This upright side plate of a robot arm's pedestal carries the servo that nods the forearm. From the nod axis, x back and y up in mm: the servo has a 52 pilot and four M4 screws on a 70 circle at 45 degrees. Three cross walls take M3 countersunk screws at (12.2, -77.4), (32.1, -131.9), (51.9, -186.4); (77.5, -76.2), (49.9, -47.2); and (87, -188), (87, -144), (87, -100). The first wall also has 3 mm dowels at (15.7, -86.8) and (48.5, -177).

The base plate lies at y = -200, with M3 screws at x = 24, 40, 62 and 78 and 3 mm dowels at 32 and 70. A cable clip needs M3 at (14, -35). Only 7 mm is free between the servo's mounting face and the moving arm. Peak torque is 11 N m, indoors; ten a year.

The plate has to place the servo square to the base and leave the arm free. I mill it from 6 mm 6061 plate, which leaves 1 mm to the arm. At 11 N m each M4 screw sees only 11 / (4 x 0.035) = 79 N, so threads straight in the plate will do.

The head is 60 mm wide, which leaves 4 mm beside the 52 mm bore. Below it the plate leans back to a foot from x = 15 to 90.

The upper wall dowel gets a round 3.02 mm hole and places the plate. The lower one gets a slot 3.5 mm long that points at the upper, so it only sets the angle. Two round holes could bind on an error in the dowels' distance. Bore, hole and slot are cut in one clamping with the inner face up.

The foot's edge is tapped M3 and has two press seats for the base dowels. Wall screws are countersunk from outside, clear of the arm. The plate is anodised black.

CAD program (CadQuery, mm):

```python
"""Near cheek."""

from math import cos, radians, sin, tan
import cadquery as cq

PITCH_OF = {1.6: 0.35, 2: 0.4, 2.5: 0.45, 3: 0.5, 4: 0.7, 5: 0.8}
CLEAR = {1.6: 1.8, 2: 2.2, 2.5: 2.9, 3: 3.4, 4: 4.5}
SUNK_HEAD = 2.24  # ISO 10642 head, in diameters
LEAD_IN = 0.3
SLIP, TIGHT = 0.02, 0.02  # widens the hole or slot of a sliding dowel; comes off the hole of a pressed one
PLATE = 6
DOWEL_D, DOWEL_L, DOWEL_IN = 3, 8, 3
TAP_DEPTH = {2.5: 6, 3: 9, 4: 11}
FHA11 = dict(pilot=52, mount=70)
HEAD = 30
LEAN = 20
COLUMN_H = 200
FRONT_AT = (6, -69)
THROAT = -44
KNEE = -150
NAPE, BULGE, SLOPE_FROM, SLOPE_L = (HEAD, -22), (112, -108), 10, 74
HEEL = 90
TOE = 15
CHEEK = [(-HEAD, HEAD, 6), (-HEAD, -HEAD, 6), *[(FRONT_AT[0] + (FRONT_AT[1] - y) * tan(radians(LEAN)), y, r) for y, r in ((THROAT, 12), (KNEE, 25))],
         (TOE, -COLUMN_H, 0), (HEEL, -COLUMN_H, 0), (HEEL, -155, 20), (*BULGE, 50), (*NAPE, 12), (HEAD, HEAD, 6)]
FRONT_ROWS, SLOPE_ROWS, REAR_ROWS = (10, 68, 126), (12, 52), (12, 56, 100)
FOOT_SCREWS = (24, 40, 62, 78)
FRONT_DOWELS, FOOT_DOWELS = (20, 116), (32, 70)  # they tie both cheeks to the front wall, and the near one to the base plate
DOWEL_SLOT = 3.5  # a cheek's upper dowel places it; the lower one only clocks it, in a slot this long that takes up the scatter of their distance
CLIP_AT = (14, -35)


def wall_place(corner, heading):
    """A pedestal wall whose outer face starts at a point of the cheek's outline and runs along it; X runs along the wall, Y points inward."""
    return cq.Plane(origin=(corner[0], corner[1], 0), xDir=(heading[0], heading[1], 0), normal=(0, 0, 1))


def in_wall(place, rows):
    """Points of the cheek on the middle of a wall's thickness."""
    return [place.toWorldCoords((row, PLATE / 2, 0)).toTuple()[:2] for row in rows]


SLOPE = (cq.Vector(*BULGE) - cq.Vector(*NAPE)).normalized()
SLOPE_END = cq.Vector(*NAPE) + SLOPE * (SLOPE_FROM + SLOPE_L)
WALLS = [(wall_place(FRONT_AT, (sin(radians(LEAN)), -cos(radians(LEAN)))), FRONT_ROWS),
         (wall_place((SLOPE_END.x, SLOPE_END.y), (-SLOPE.x, -SLOPE.y)), SLOPE_ROWS),
         (wall_place((HEEL, -COLUMN_H), (0, 1)), REAR_ROWS)]
CHEEK_HOLES = [p for place, rows in WALLS for p in in_wall(place, rows)]
CHEEK_DOWELS = in_wall(WALLS[0][0], FRONT_DOWELS)
FOOT_TAPS, FOOT_REAMS = ([(x, 0) for x in row] for row in (FOOT_SCREWS, FOOT_DOWELS))


def core_depth(d, depth):
    return depth + 3 * PITCH_OF[d]


def rounded(corners, height):
    """A plate from corners (x, y, radius)."""
    plate = cq.Workplane("XY").polyline([c[:2] for c in corners]).close().extrude(height)
    for x, y, r in corners:
        if r:
            plate = plate.edges("|Z").edges(cq.selectors.NearestToPointSelector((x, y, height / 2))).fillet(r)
    return plate


top = cq.Workplane("XY", origin=(0, 0, PLATE))
bottom = cq.Workplane("YX")  # looks at the plate from below, so its points are (y, x)
foot = cq.Workplane("XZ", origin=(0, -COLUMN_H, PLATE / 2))

part = (
    rounded(CHEEK, PLATE)
    .copyWorkplane(top)
    .pushPoints([(0, 0)]).cskHole(FHA11["pilot"], FHA11["pilot"] + 2 * LEAD_IN, 90)
    .polarArray(FHA11["mount"] / 2, 45, 360, 4).hole(4)
    .pushPoints([CLIP_AT]).hole(3)
)
part = (
    part.copyWorkplane(bottom)
    .pushPoints([(y, x) for x, y in CHEEK_HOLES]).cskHole(CLEAR[3], SUNK_HEAD * 3, 90)
)
# the lower dowel's slot points at the upper one
part = (
    part.copyWorkplane(top)
    .pushPoints(CHEEK_DOWELS[:1]).hole(DOWEL_D + SLIP)
    .pushPoints(CHEEK_DOWELS[1:]).slot2D(DOWEL_SLOT, DOWEL_D + SLIP, LEAN - 90).cutThruAll()
)
# blind threads, each with its tap drill's hole below it, and the dowel seats
part = (
    part.copyWorkplane(foot)
    .pushPoints(FOOT_TAPS).hole(3, TAP_DEPTH[3])
    .pushPoints(FOOT_TAPS).hole(3 - PITCH_OF[3], core_depth(3, TAP_DEPTH[3]))
    .pushPoints(FOOT_REAMS).hole(DOWEL_D - TIGHT, DOWEL_L - DOWEL_IN + 1)
)

result = part
```
